An arc chute surrounds the sweep of a 200 A contact arm and is built from two halves that meet in the pole's mid-plane. This is the left half.

Angles about the arm's shaft, 0° up and 90° toward the door; u up, v toward the door; mm.
- Pole walls: 27 apart, edges at v 135, falling to v 71 between u −50 and −95.
- Fifteen steel plates, 1.5 thick, every 4.5° from 93.5° to 156.5°, radius 63 to 90. Ears at radius 76 to 86 stand 1.5 out from each side; the plates are 20.4 wide without them.
- The arm's end sweeps at radius 73.
- Two 3.5 mm screws in the mid-plane, driven from the door side, hold the chute on seats at u −97, v 31 and u 27, v 93.
- Arc gas must not blow at the door; it may leave upward between the pole walls, as far as a 3 mm wall that crosses the pole at u 32.6, up to v 135, and keeps the gas off the generator's lug.
- Faults of 10 kA; 6,000 a year.

Hot gas and burning arcs rule out a thermoplastic, so the half is compression-moulded in BMC with 0.6° of draft.

It is 13.3 mm deep, which leaves 0.2 mm to the pole wall. The 3 mm cheek has fifteen grooves, 1.5 mm deep and 1.7 wide, that hold the plates' ears once the halves close.

A crown at radius 93 to 96 shuts the outside. Ten 4 mm vents pierce it, each midway between two plates. They and the screw holes lie across the seam, so each half moulds only half a hole and needs no side cores.

A baffle at radius 102 to 105 catches the gas. The duct beneath is 6 mm high and 20.6 wide when closed: 124 mm² against 126 mm² of vents, so it hardly throttles them. It opens upward at 90°.

That alone doesn't keep the gas off the door. 33 mm above the duct's mouth the gas meets the wall that guards the generator's lug, and from there the only way out is the pole's open front. The door's designer is therefore asked for a lining opposite the poles, which takes the gas in place of the door's steel: 2 mm of glass polyester GPO-3, 100 high and 103 wide, from u −50 to 50 and 20 mm past the outermost pole wall on each side. Its fixings belong in those 20 mm, out of the gas's way. The door lies 18 mm beyond the pole walls' edges, so 16 mm stay free before the lining. The model doesn't have this lining yet, and the door needs it before the part is made.

Two 3 mm rivets join the halves. One boss stands outside the duct; the other plugs its lower end.

CAD program (build123d, mm):

```python
"""Left chute half. Grooves in the cheek hold the arc plates; vents and screw holes lie in the seam. A baffle catches what the vents throw out
and lets the gas out straight up, into the room between the barriers. A rivet at each of its ends joins the halves."""

from math import cos, radians, sin
from build123d import *

POLE_PITCH = 30
BARRIER = 3
DRAFT = 0.6
PLAY = 0.1
ARM_UTILITY = 160
ARM_GENERATOR = 90
SIDE_PLAY = 0.2
CHUTE_ARC, CHUTE_R, CHUTE_WALL = (ARM_GENERATOR + 1, ARM_UTILITY - 1), (71, 96), 3
CHUTE_HALF = (POLE_PITCH - BARRIER) / 2 - SIDE_PLAY
CHUTE_SCREWS = [(-97, 31), (27, CHUTE_R[1] - CHUTE_WALL)]  # u, and v of the seat
CHUTE_SEAT = 10
CHUTE_PAD = 5
CHUTE_HOLE = 4
VENT = 4
VENTS = 10
BAFFLE_R, BAFFLE_ARC = (102, 105), (90, 150)  # the duct under it is open at its upper end, 33 mm inside the barriers' edges
RIVET = (3, 20)
RIVET_HOLE = 3.2
RIVET_SEAT = 6
RIVET_BOSS = 12
RIVET_AT = [(108.5, 94), (99.5, BAFFLE_ARC[1])]  # radius and angle: one boss stands outside the duct, the other shuts its lower end
PLATES = 15
PLATE_STEP = 4.5
PLATE_T = 1.5
PLATE_EAR = 1.5
PLATE_EAR_R = (76, 86)
CHUTE_MID = (ARM_UTILITY + ARM_GENERATOR) / 2
PLATE_ANGLES = [CHUTE_MID + (k - (PLATES - 1) / 2) * PLATE_STEP for k in range(PLATES)]
UP = (Align.CENTER, Align.CENTER, Align.MIN)
CUT = Mode.SUBTRACT


def polar(radius, angle, aside=0):
    """The point at radius along a ray, and aside to its left."""
    c, s = cos(radians(angle)), sin(radians(angle))
    return radius * c - aside * s, radius * s + aside * c


def frame_at(origin, z, x):
    return Plane(origin=origin, x_dir=x, z_dir=z).location


def outline(points, radius=0):
    """A polygon that faces +z, with rounded corners."""
    turn = sum(a[0] * b[1] - a[1] * b[0] for a, b in zip(points, [*points[1:], points[0]]))
    with BuildSketch() as sketch:
        Polygon(*(points if turn > 0 else points[::-1]), align=None)
        if radius:
            fillet(sketch.vertices(), radius)
    return sketch.sketch


def span(x0, x1, y0, y1, radius=0):
    return outline([(x0, y0), (x1, y0), (x1, y1), (x0, y1)], radius)


def corners(sketch, points):
    return [sketch.vertices().sort_by_distance((*point, 0))[0] for point in points]


def sector(inner, outer, start, end):
    with BuildSketch() as sketch:
        Circle(outer)
        Circle(inner, mode=CUT)
        add(outline([(0, 0), *(polar(2 * outer, start + k * (end - start) / 4) for k in range(5))]), mode=Mode.INTERSECT)
    return sketch.sketch


def facing_door(u, v, w=0):
    """A place in the switch whose z points to the door and whose x points up."""
    return frame_at((u, v, w), (0, 1, 0), (1, 0, 0))


CHUTE_RIVETS = [polar(*at) for at in RIVET_AT]

inner, outer = CHUTE_R
(low_u, low_v), (top_u, top_v) = CHUTE_SCREWS
with BuildSketch() as crown:
    add(sector(outer - CHUTE_WALL, outer, 90, ARM_UTILITY + 2))
    add(span(-2 * outer, 0, 0, low_v), mode=CUT)
    add(span(low_u - CHUTE_SEAT / 2, low_u + CHUTE_SEAT / 2 + CHUTE_WALL, low_v, low_v + CHUTE_WALL))
    add(span(0, top_u + CHUTE_SEAT / 2, top_v, outer))
    for u, v in CHUTE_SCREWS:
        add(span(u - CHUTE_SEAT / 2, u + CHUTE_SEAT / 2, v, v + CHUTE_PAD))
        fillet(corners(crown, [(u + s * CHUTE_SEAT / 2, v + CHUTE_PAD) for s in (-1, 1)]), CHUTE_WALL / 2)
with BuildPart() as half:
    extrude(crown.sketch, CHUTE_HALF, taper=DRAFT)
    extrude(sector(inner, outer - 1, *CHUTE_ARC), CHUTE_WALL, taper=DRAFT)
    extrude(sector(*BAFFLE_R, *BAFFLE_ARC), CHUTE_HALF, taper=DRAFT)
    extrude(sector(outer - 1, BAFFLE_R[0] + 1, *BAFFLE_ARC), CHUTE_WALL)
    with BuildSketch(), Locations(*CHUTE_RIVETS):
        Circle(RIVET_BOSS / 2)
    extrude(amount=CHUTE_HALF, taper=DRAFT)
    with BuildSketch(), Locations(*CHUTE_RIVETS):
        Circle(RIVET_SEAT / 2)
    extrude(amount=CHUTE_HALF - RIVET[1] / 2, taper=DRAFT, mode=CUT)
    with BuildSketch(), Locations(*CHUTE_RIVETS):
        Circle(RIVET_HOLE / 2)
    extrude(amount=CHUTE_HALF, taper=-DRAFT, mode=CUT)
    with BuildSketch(Plane.XY.offset(CHUTE_WALL)):
        with PolarLocations(sum(PLATE_EAR_R) / 2, PLATES, PLATE_ANGLES[0], PLATES * PLATE_STEP):
            Rectangle(PLATE_EAR_R[1] - PLATE_EAR_R[0] + 2 * PLAY, PLATE_T + 2 * PLAY)
    extrude(amount=-PLATE_EAR, mode=CUT)
    with Locations((0, 0, CHUTE_HALF)), PolarLocations(outer, VENTS, CHUTE_MID - (VENTS - 1) / 2 * PLATE_STEP, VENTS * PLATE_STEP):
        Cylinder(VENT / 2, 3 * CHUTE_WALL, rotation=(0, 90, 0), mode=CUT)
    with Locations(*[facing_door(u, v, CHUTE_HALF) for u, v in CHUTE_SCREWS]):
        Cylinder(CHUTE_HOLE / 2, CHUTE_PAD, align=UP, mode=CUT)

result = half.part
```
